Each end wall of a pool robot's dirt basket needs a filter panel that stops particles of 0.1 mm, and 40,000 are needed a year. The wall is a 2 mm polypropylene frame, moulded directly onto the panel's edges; measured up from the basket's floor, its windows run from 11 to 151 mm, 43.8 mm wide at the bottom and 61.4 mm at the top, one side leaning out 2.8° and the other 4.4°, with two crossbars 3 mm high between them. Solid frame continues for 12 mm beyond the windows at each side, the outer 8 mm of it in a round corner, and a clogged panel sees up to 0.05 bar in chlorinated water.

A flat panel with straight edges suits a steel-rule die, which cuts it from the roll in one stroke. The fabric is a polypropylene filter cloth of 59 µm, well under the 0.1 mm asked. Being the same plastic as the frame, it can bond to it.

One panel covers all three windows, so there is one insert to lay in the mould and the crossbars support it. The largest window is about 54 × 55 mm; at 0.05 bar it carries 0.005 × 54 × 55 = 15 N, which the edges must hold.

The panel therefore overlaps the frame by 4 mm at top and bottom and 3.4 mm at the sides. That makes it 148 mm high, 50 mm wide at the bottom and 69 mm at the top. It is 0.5 mm thick, a quarter of the wall. The two unequal leans mean that it fits its wall only one way round.

The model, in CadQuery:

```python
"""End mesh, drawn flat. y runs up the wall, with the basket's floor at y = 35; the side that leans 2.8° is at the lower x."""

import math
import cadquery as cq

BASKET_Z = 35
BASKET_X = 120
BASKET_Y = (58.8, 125.2)
BASKET_LEAN = (2.5, 2.8, 4.4)
PANES_X = [(11, 63), (66, 107)]
PANES_Z = (46, 102, 160)
PANE_TOP_Z = (222, 186)
PANE_R = 420
LATCH_W = 16
MESH_T, MESH_LAND = 0.5, 4


def tan(angle):
    return math.tan(math.radians(angle))


def basket_size(z):
    """Half width, inner and outer y of the basket's outside at z."""
    h = z - BASKET_Z
    return BASKET_X + h * tan(BASKET_LEAN[0]), BASKET_Y[0] - h * tan(BASKET_LEAN[1]), BASKET_Y[1] + h * tan(BASKET_LEAN[2])


def pane_z(x):
    """The arched head of the windows in the basket's inner wall."""
    return PANE_TOP_Z[0] - PANE_R + math.sqrt(PANE_R ** 2 - x * x)


def mesh_outline(which):
    """A filter panel in the flat: 0 for the ends, 1 for each half of the inner wall, and 2 for the outer wall."""
    low, top, half = PANES_Z[0] - MESH_LAND, PANE_TOP_Z[1] + MESH_LAND, PANES_X[-1][1] + 3
    if which == 1:
        post = LATCH_W / 2 + 0.4
        return [(post, low), (half, low), *[(x, pane_z(x) + MESH_LAND + 0.4) for x in (half + (post - half) * k / 4 for k in range(5))]]
    if which == 2:
        return [(-half, low), (half, low), (half, top), (-half, top)]
    return [(basket_size(z)[k] + (8.6 if k == 1 else -8.6), z) for k, z in ((1, low), (2, low), (2, top), (1, top))]


which = 0

points = mesh_outline(which)
result = cq.Workplane("XY").polyline(points).close().extrude(MESH_T)
```
